Four M6 bolts clamp a unit to an overhead busway. Each passes through a flat steel rail, but must lean 20° to line up with the claw that it pulls. This piece gives the bolt's head a square face to bear on.

- Rail: 2 mm thick, with a 7.5 mm hole square to its face. This piece is fixed to the rail's front.
- Bolt: M6, its axis 20° from square to the rail, crossing the rail's middle plane at the hole's centre.
- Bearing plane: square to the bolt, 5 mm from that crossing point along the axis.
- On it lies a conical washer, 6.4 mm bore and 14 mm outside.
- The bolt is tightened to 2.5 Nm, which pulls about 2.1 kN.
- The bolt must turn freely, and its hook needs a little room to rock while slack.
- Number needed: 12,000 a year.

A head on the flat rail would touch on one side and bend the bolt. A short tube with one slanted end corrects the angle using two saw cuts.

The tube is S235, 12 mm outside with a 2 mm wall. One end is cut square for the washer and the other at 20° to lie on the rail. It is welded there and zinc plated with it, so it cannot turn out of line or get lost overhead.

Half the rail's thickness takes up 1.06 mm of the 5 mm along the axis. The tube is therefore 3.9 mm long at its middle, 1.8 mm on the short side and 6.1 mm on the long side.

The 8 mm bore leaves 1 mm round the bolt, so the hook can rock while slack. The ring's area is π/4 × (12² − 8²) = 63 mm². At 2.1 kN it carries 33 MPa, well within mild steel.

The part in CadQuery (millimetres):

```python
"""Bolt seat. Mitred and welded to the rail, it aims the bolt at the hook's claw: tightened to 2.5 Nm, the bolt is only pulled.
The origin is the centre of the washer's face; +Z runs along the bolt and crosses the rail's middle plane at Z = 5."""

import cadquery as cq

PLATE = 2
BOLT_ANGLE = 20
BOLT_SEAT = 5
SEAT_TUBE = (12, 2)

d, wall = SEAT_TUBE
seat = cq.Workplane("XY").circle(d / 2).circle(d / 2 - wall).extrude(2 * BOLT_SEAT)
mitre = (
    cq.Workplane("XY", origin=(0, 0, BOLT_SEAT))
    .transformed(rotate=(0, BOLT_ANGLE, 0))
    .workplane(offset=-PLATE / 2)
    .rect(4 * d, 4 * d)
    .extrude(2 * d)
)

result = seat.cut(mitre)
```
